Please design the insulation for the neutral bar of a 400 V busway, 3,000 a year. The bar is copper, 4 x 58 mm with round edges, 774 long, and runs at up to 100 °C. Datum: the bar's centre at mid-length.

Beyond y ±285 the bar bends sideways by 14.25 mm to its contact ends, which must be bare from y ±342 outward. A copper tab, 2.5 x 40, is brazed into one face at y −36. It rises from the bar's top edge at z 29, steps 11 mm outward with its underside at z 31, and stands upright again from z 35.5. It must be bare from z 36, and its neck passes an opening 5.3 x 42.8.

The next bar's insulation lies 1.0 mm from this bar's face between y −72 and 0, and 0.5 mm away elsewhere, once a separate film is in. The joint is the likeliest place for a breakdown.

Tape follows the bends and the tab, which no sleeve would do, so this is a winding of polyester tape. Class B, good for 130 °C, leaves a margin over copper at 100.

Along the bar the build is 0.5 mm, all the room there is beside the next conductor. It ends at y ±342 and leaves the contacts bare. Round the brazed joint it doubles to 1 mm, which the wider gap there allows. This lap is 70 mm long: the tab's 40 and 15 on each side, so that its ends lie well away from the joint.

The same 1 mm build continues up the tab, over both bends, and stops at z 35.5, where the upright part begins. The neck is then 4.5 x 42 and passes its opening with at least 0.4 mm all round.

CAD program (FreeCAD, mm):

```python
"""N wrap. Layers of film along a bar, lapped to a double build over its brazed joint and up its tab, as far as the three contacts."""

import math

import FreeCAD as App
import Part
from FreeCAD import Vector

LENGTH = 570
HEIGHT = 115
WEB_T = 2.5
LIP_OUT = 24.5
BAR_T, EARTH_T, BAR_H = 4, 2, 58
OVERHANG, BARE = 102, 45  # a blade beyond the housing, and its contact length
BLADE_PITCH = 15
FAN_FROM, FAN_TO, FAN_R = 16, 43, 8  # the bends' corners, from the housing's end
WRAP_T, BINDING_T = 0.5, 0.75
JOINT_T, JOINT_LAP = 1, 15  # the tape's build where it is lapped: up a tab, and round its bar to that far each side of it
PAD_SET = 0.75
TAB_PITCH, ROW_Y = 19, 36
TAB_T = 2.5
TAB_W = 40
TAB_LAP = 10
TAB_R, JOGGLE_FROM, JOGGLE_TO = 2, -2.8, 1  # the bends' inside radius, and the heights of the middle tab's joggle
TAB_TOP, EARTH_LEAD = 14, 4  # above the cover, which leaves 11 of bare copper for a jaw; the earth tab makes first
STEP_GAP = 0.5  # a tab's taped step passes clear of the neighbouring bar's tape, and of the base above it
END_Y, MID_Z = LENGTH / 2, HEIGHT / 2
TOP_Z = HEIGHT - LIP_OUT  # the top cover's outer face
WRAPPED_T = BAR_T + 2 * WRAP_T
LEAF_T, JOINT_L = JOINT_T - WRAP_T, TAB_W + 2 * JOINT_LAP  # neighbours have their tabs in different rows, so one lap lies in each gap
STACK_PITCH = WRAPPED_T + LEAF_T
STACK_W = 3 * STACK_PITCH + WRAPPED_T
STACK_X = EARTH_T / 2  # the middle of the four live bars
SIDE_X = (STACK_W + EARTH_T) / 2 + BINDING_T + PAD_SET
EARTH_X = EARTH_T / 2 - SIDE_X
BAR_X = [STACK_X + k * STACK_PITCH for k in (-1.5, -0.5, 0.5, 1.5)]  # N, L1, L2, L3
OUTER_STEP, INNER_STEP = (k * (STACK_PITCH - BLADE_PITCH) for k in (1.5, 0.5))  # from the stack to the blade
LIVE_EXIT = [(0, FAN_FROM)]
BAR_TOP = MID_Z + BAR_H / 2 - TOP_Z  # the tabs' heights count from the top cover's outer face
TAB_FOOT, STEP_Z = BAR_TOP - TAB_LAP, BAR_TOP + WRAP_T + STEP_GAP + JOINT_T  # the copper's lower end, and the underside of its step
TAPE_TOP = STEP_Z + TAB_T + TAB_R
SEAT_X = (BAR_T - TAB_T) / 2
TABS = {  # root x, blade x, row y
    "PE": (EARTH_X, -2 * TAB_PITCH, ROW_Y),
    "N": (BAR_X[0] - SEAT_X, -TAB_PITCH, -ROW_Y),
    "L1": (BAR_X[1] - SEAT_X, 0, ROW_Y),
    "L2": (BAR_X[2] + SEAT_X, TAB_PITCH, -ROW_Y),
    "L3": (BAR_X[3] + SEAT_X, 2 * TAB_PITCH, ROW_Y),
}
LIVE = ("N", "L1", "L2", "L3")
BARS = dict(zip(LIVE, zip(BAR_X, (OUTER_STEP, INNER_STEP, -INNER_STEP, -OUTER_STEP))))  # x in the stack, step to the blade


def fillet_polyline(points, radius):
    """A wire through the points, with its corners rounded."""
    edges, start = [], points[0]
    for before, corner, after in zip(points, points[1:], points[2:]):
        back = (before - corner).normalize()
        ahead = (after - corner).normalize()
        half = back.getAngle(ahead) / 2
        setback = radius / math.tan(half)
        first, last = corner + back * setback, corner + ahead * setback
        middle = corner + (back + ahead).normalize() * (radius / math.sin(half) - radius)
        edges.append(Part.LineSegment(start, first).toShape())
        edges.append(Part.Arc(first, middle, last).toShape())
        start = last
    edges.append(Part.LineSegment(start, points[-1]).toShape())
    return Part.Wire(edges)


def slot(x, y, height, width):
    """An upright slot's outline, across the bar at y."""
    r = width / 2
    s = height / 2 - r
    return Part.Wire([
        Part.LineSegment(Vector(x - r, y, -s), Vector(x - r, y, s)).toShape(),
        Part.Arc(Vector(x - r, y, s), Vector(x, y, s + r), Vector(x + r, y, s)).toShape(),
        Part.LineSegment(Vector(x + r, y, s), Vector(x + r, y, -s)).toShape(),
        Part.Arc(Vector(x + r, y, -s), Vector(x, y, -s - r), Vector(x - r, y, -s)).toShape(),
    ])


def fan_corners(step, reach, exit_bends=LIVE_EXIT):
    """A bar runs straight through the housing, and steps aside to its blade at each end."""
    half = [(x, END_Y + y) for x, y in (*exit_bends, (step, FAN_TO), (step, reach))]
    return [(x, -y) for x, y in reversed(half)] + half


def fan_path(step, reach, exit_bends=LIVE_EXIT):
    return fillet_polyline([Vector(x, y, 0) for x, y in fan_corners(step, reach, exit_bends)], FAN_R)


def tab_sizes(pole):
    """A tab's thickness and its height."""
    return (TAB_T, TAB_TOP) if pole in LIVE else (EARTH_T, TAB_TOP + EARTH_LEAD)


def tab_corners(pole):
    """A tab rises from its bar, steps aside and rises again in its slot. A live step is bedded in a barrier, the earth's lies on the channel's flange."""
    (root, blade, _), (thick, top) = TABS[pole], tab_sizes(pole)
    run = (STEP_Z if pole in LIVE else -WEB_T) + thick / 2
    start, end = (run, run) if blade else (JOGGLE_FROM, JOGGLE_TO)  # the middle tab is only joggled
    return [(0, TAB_FOOT), (0, start), (blade - root, end), (blade - root, top)]


def tab_path(pole):
    return fillet_polyline([Vector(x, 0, z) for x, z in tab_corners(pole)], TAB_R + tab_sizes(pole)[0] / 2)


pole = "N"

(x, step), (root, blade, y) = BARS[pole], TABS[pole]
path, crank = fan_path(step, OVERHANG - BARE), tab_path(pole)
at_root = Vector(root - x, y, TOP_Z - MID_Z)


def bar_solid(build):
    """The bar, grown all round by a build of tape."""
    profile = slot(step, -(END_Y + OVERHANG - BARE), BAR_H + 2 * build, BAR_T + 2 * build)
    return path.makePipeShell([profile], True, False)


def tab_solid(build):
    """The tab, grown all round by a build of tape."""
    a, b = TAB_T / 2 + build, TAB_W / 2 + build
    profile = Part.makePolygon([
        Vector(-a, -b, TAB_FOOT),
        Vector(a, -b, TAB_FOOT),
        Vector(a, b, TAB_FOOT),
        Vector(-a, b, TAB_FOOT),
        Vector(-a, -b, TAB_FOOT),
    ])
    return crank.makePipeShell([profile], True, False).translated(at_root)


joint = Part.Face(slot(0, y - JOINT_L / 2, BAR_H + 2 * JOINT_T, BAR_T + 2 * JOINT_T))
film = joint.extrude(Vector(0, JOINT_L, 0))
film = film.fuse(bar_solid(WRAP_T)).removeSplitter()
film = film.fuse(tab_solid(JOINT_T)).removeSplitter()
film = film.cut(bar_solid(0)).cut(tab_solid(0))

# the tape stops at the top of the tab's upper bend
above = Part.makeBox(TAB_W, 2 * TAB_W, TAB_TOP, Vector(blade - x - TAB_W / 2, y - TAB_W, at_root.z + TAPE_TOP))
film = film.cut(above).removeSplitter()

result = film
Part.show(result)
```
